Dust leaves the cleaning deck of a robot upward through a 33 mm hole in the flat top of an aluminium hood. Two M3 threads lie 31 mm to either side of its centre. A stretch hose with a 38 mm bore and a cuff 24 mm long must be joined on here and held by a spring clip. The deck moves up and down by 35 mm, so the hose pulls and pushes lightly on the joint all day. About 28 litres of dusty air pass each second. 2,000 a year.

The joint needs a flat foot for the hood and a round neck for the hose, with a smooth way through. One ABS moulding gives both, and the load is light.

The foot is a rounded strip, 78 × 42 mm and 3.5 mm thick, long enough for the two screws. It lies flat on the hood.

The neck is 38 mm across at its root and 37.4 mm near the top, where a chamfer leads the hose on. It ends 32 mm above the hood. The cuff stands on the foot and covers 24 mm of it, so 4.5 mm of neck remain above the cuff and the clip always presses on full wall.

The bore is 33 mm, like the hole below, so there is no ledge for fluff to catch on. The air runs at about 33 m/s there. The wall is 2.5 mm, and the slight tapers outside and inside let the part leave its mould.

The model, in FreeCAD:

```python
"""Hose spigot."""

import math
import FreeCAD as App
import Part
from FreeCAD import Vector

HOSE_BORE = 38
LENGTH, WIDTH, THICKNESS = 78, 42, 3.5


def lean(depth, degrees=1):
    return abs(depth) * math.tan(math.radians(degrees))


def rod(d, start, end, x=0, y=0, draft=0):
    """A boss, pin or hole along z at (x, y); draft narrows it toward the end."""
    base = Vector(x, y, start)
    if draft:
        return Part.makeCone(d / 2, d / 2 - lean(end - start, draft), end - start, base)
    return Part.makeCylinder(d / 2, end - start, base)


# Flange: a drafted slot, long in y
r = WIDTH / 2
r_top = r - lean(THICKNESS)
y_end = (LENGTH - WIDTH) / 2
section = Part.makePolygon([
    Vector(-r, -y_end, 0),
    Vector(r, -y_end, 0),
    Vector(r_top, -y_end, THICKNESS),
    Vector(-r_top, -y_end, THICKNESS),
    Vector(-r, -y_end, 0),
])
middle = Part.Face(section).extrude(Vector(0, 2 * y_end, 0))
end = Part.makeCone(r, r_top, THICKNESS, Vector(0, y_end, 0), Vector(0, 0, 1), 180)
other_end = end.mirror(Vector(0, 0, 0), Vector(0, 1, 0))
flange = middle.multiFuse([end, other_end]).removeSplitter()

# Spigot with a lead-in at its tip
tube = Part.makeCone(HOSE_BORE / 2, HOSE_BORE / 2 - 0.3, 30, Vector(0, 0, 1))
tip = Part.makeCone(HOSE_BORE / 2 - 0.3, HOSE_BORE / 2 - 1, 1, Vector(0, 0, 31))
spigot = flange.multiFuse([tube, tip]).removeSplitter()

# Bore and screw holes
spigot = spigot.cut(rod(33, 0, 33, draft=0.6))
for s in (1, -1):
    spigot = spigot.cut(rod(3.4, -1.5, 4.5, y=s * 62 / 2))

result = spigot.removeSplitter()
Part.show(result)
```
